A robot's upright axis hangs in front of a beam whose sheet cover has no slit in its face. Your part carries that axis and must reach round the cover's upper and lower edges.

Datum: the middle of the carriage's front face; x along the beam, y upright, z forward. The carriage has M5 threads at x = -14 and 22, y = ±24.5. The cover's front is at z = 17 and its inside at 15.8. Its edges, at y = ±48 to ±49.2, turn back to z = 6. Lengthwise there is room for ±45 mm.

The upright axis has a flat back with M5 threads at x = ±30, y = ±57. Two 4 mm dowels stand out of it by 8 mm at x = 0, y = ±57. It must clear the cover and go back in the same place after removal.

It weighs about 95 N loaded and tips forward with 9 N m, taken at its back. When the head strikes its lower stop, this reaches about 120 N m for an instant. 300 a year.

A shallow bridge, milled from one piece of 6061-T6, passes under the cover and comes up on both sides of it. It is 72 mm long and 128 mm wide.

The web is 8 mm thick, which leaves 2.8 mm between the 5 mm heads of its M5 screws and the cover. The arms rise to 20 mm, so the upright axis clears the cover by 3 mm. They stand 100 mm apart, 0.8 mm off the cover on each side.

The cover's edges reach back to z = 6, below the top of the web, so each runs in a groove 8 mm wide and 4 mm deep. That leaves 4 mm of web, the weakest section. The 120 N m pulls one arm with 120 / 0.114 = 1.05 kN, and 1050 × 15 / (72 × 4² / 6) gives 82 MPa, well below yield.

Screws enter the arms from behind, with heads sunk 6.5 mm. Reamed 4.02 mm holes slide over the dowels, so the axis returns to its place.

CAD program (CadQuery, mm):

```python
"""X saddle."""

import cadquery as cq

BOTH = (-1, 1)
CLEAR = {3: 3.4, 4: 4.5, 5: 5.5, 6: 6.6, 8: 9.0, 14: 15.5}
COUNTERBORE = {3: 6.5, 4: 7.8, 5: 9.5, 6: 11.0}
DOWEL_D = 4
DOWEL_SLIP = DOWEL_D + 0.02
GUIDE_BLOCKS_X = (-14, 22)
CARRIAGE_L = 72
SADDLE_L, SADDLE_T = CARRIAGE_L, 8
SADDLE_SCREWS = [(x, 24.5 * j) for x in GUIDE_BLOCKS_X for j in BOTH]
LIP_GROOVE = (8, 4)
X_ARM_Y, X_ARM_W, X_ARM_SCREW_X, X_SADDLE_H, X_ARM_SINK = 57, 14, 30, 20, 6.5


def saddle(length, height, arm_y, arm_w):
    """A bridge that passes under an axis' cover, with an arm on each side of it."""
    inner, outer = arm_y - arm_w / 2, arm_y + arm_w / 2
    groove_w, groove_h = LIP_GROOVE  # for the cover's lips
    return (
        cq.Workplane("YZ")
        .polyline([
            (0, 0),
            (outer, 0),
            (outer, height),
            (inner, height),
            (inner, SADDLE_T - groove_h),
            (inner - groove_w, SADDLE_T - groove_h),
            (inner - groove_w, SADDLE_T),
            (0, SADDLE_T),
        ])
        .mirrorY()
        .extrude(length / 2, both=True)
    )


X_ARM_SCREWS = [(i * X_ARM_SCREW_X, j * X_ARM_Y) for i in BOTH for j in BOTH]

underside = cq.Workplane(cq.Plane(origin=(0, 0, 0), xDir=(1, 0, 0), normal=(0, 0, -1)))

result = (
    saddle(SADDLE_L, X_SADDLE_H, X_ARM_Y, X_ARM_W)
    .copyWorkplane(underside)
    .pushPoints(SADDLE_SCREWS)
    .hole(CLEAR[5])
    .copyWorkplane(underside)
    .pushPoints(X_ARM_SCREWS)
    .cboreHole(CLEAR[5], COUNTERBORE[5], X_ARM_SINK)
    .copyWorkplane(underside)
    .pushPoints([(0, j * X_ARM_Y) for j in BOTH])
    .hole(DOWEL_SLIP)
)
```
